The front wheels of a small robot have deep, open rims that collect rubber crumbs around the hub screw. Each needs a cover that comes off by hand.

From the rim's outer face, in mm:

- The rim is 47 across outside, with a bore of 43.5 and a 0.5 chamfer at its mouth.
- The hub screw's head ends 11 below the face.
- The foam tyre is flush with the rim's face and curves away further out.
- The cover must stay in under shocks of 50 g, and come out with a thin blade and no other tool.
- It turns with the wheel, at up to 535 rpm.
- Two a year.

Screws or clips would be slow, so an O-ring holds the disc. A spigot 43.3 mm across goes 5 mm into the 43.5 mm bore, well clear of the hub screw. A groove in it takes a 41 x 1.5 mm ring, and its 41.1 mm floor squeezes the cord by 0.3 mm, a fifth of its thickness.

The disc weighs only about 6 g, so 50 g pulls on it with some 3 N.

The face matches the rim at 47 mm and is 2 mm thick. Its rear edge has a 0.8 mm chamfer, where a blade can start. The front has a shallow recess, 36 mm across and 0.5 mm deep.

The spigot is hollowed to 38 mm, which saves weight and leaves 1.55 mm under the groove. Acetal turns cleanly and springs back after prying; two pieces come straight from bar.

CAD program (CadQuery, mm):

```python
"""Wheel disc."""

import cadquery as cq

RIM_D = 47
RIM_BORE = 43.5
DISC_T, DISC_RECESS_D, DISC_RECESS = 2, 36, 0.5
DISC_SPIGOT, DISC_BORE, DISC_PLAY, DISC_PRY = 5, 38, 0.2, 0.8  # a blade goes under the chamfered edge
O_RING_CORD = 1.5
O_RING_SQUEEZE = 0.3
GROOVE_W = 2
GROOVE_D = RIM_BORE - 2 * (O_RING_CORD - O_RING_SQUEEZE)
LEAD_IN = 0.5  # chamfer on seats and spigots

groove = (
    cq.Workplane("XY")
    .workplane(offset=-DISC_SPIGOT / 2)
    .circle(RIM_D / 2)
    .circle(GROOVE_D / 2)
    .extrude(GROOVE_W / 2, both=True)
)

disc = (
    cq.Workplane("XY")
    .circle(RIM_D / 2)
    .extrude(DISC_T)
    .faces("<Z")
    .edges()
    .chamfer(DISC_PRY)
    .faces("<Z")
    .workplane()
    .circle((RIM_BORE - DISC_PLAY) / 2)
    .extrude(DISC_SPIGOT)
    .faces("<Z or >Z")
    .edges()
    .chamfer(LEAD_IN)
    .cut(groove)
    .faces("<Z")
    .workplane()
    .hole(DISC_BORE, DISC_SPIGOT)
    .faces(">Z")
    .workplane()
    .hole(DISC_RECESS_D, DISC_RECESS)
)

result = disc
```
